Needed: 2,400 hinge pins a year for a gripper's linkage, two in each unit.

The pin joins a link to a forked crosshead. Taken from the middle of the fork:
- the fork is 9 wide inside and 17 outside, so each cheek is 4 thick, with reamed 5.0 mm holes;
- the link's bush is 8 long and centred, with a bore of 5.04 and a soft acetal lining;
- walls stand at 11 on each side, and the pin moves past them; one wall comes off for service.

The link presses with up to 2.95 kN across the pin and swings through 57°, for millions of grips. The pin must not creep out sideways. A fitter must be able to remove it with hand tools, without a press, to change the bush. The linkage is greased but open to damp and dust.

Bending settles the material. Each cheek takes 1,475 N, and its middle lies 4.5 mm from the centre of the load on that half of the bush. The moment is 6.6 N·m, and in a 4.98 mm pin that makes about 550 MPa. Annealed 420 stainless would yield at about 350. Hardened to 48 HRC it stands about 1,300, and it needs no plating over its ground surface.

The pin is turned and grooved, then hardened and ground to 4.98. It slides into the 5.0 holes by hand and runs smoothly in the acetal.

An E-clip at each end keeps it in place. The grooves are 4 mm at the floor and 0.75 wide, and start 0.05 outside the cheeks, where the pin carries no bending. Another 1.2 mm beyond each groove backs the clip. The whole pin is 21 long, which leaves 0.5 to each wall.

The part in CadQuery (millimetres):

```python
"""Crosshead pin."""

import cadquery as cq

EDGE = 0.3  # broken edge
CROSS_W = 17
PIN_D = 4.98
PIN_PLAY = 0.05
PIN_END = 1.2
CLIP_ID = 4
CLIP_T = 0.7
CLIP_GROOVE_W = CLIP_T + 0.05


def half_section(points):
    """The half section of a round piece, from (radius, z) corners."""
    return cq.Workplane("XZ").polyline(points).close()


def groove(r_top, r_floor, z, width):
    """The four corners of a groove in a half section, in the order of rising z."""
    return [(r_top, z), (r_floor, z), (r_floor, z + width), (r_top, z + width)]


fork = CROSS_W

r, z = PIN_D / 2, fork / 2 + PIN_PLAY
end = z + CLIP_GROOVE_W + PIN_END
half = [*groove(r, CLIP_ID / 2, z, CLIP_GROOVE_W), (r, end - EDGE), (r - EDGE, end), (0, end)]
grooved = half_section([*[(radius, -height) for radius, height in reversed(half)], *half]).revolve(
    360, (0, 0, 0), (0, 1, 0)
)

result = grooved
```
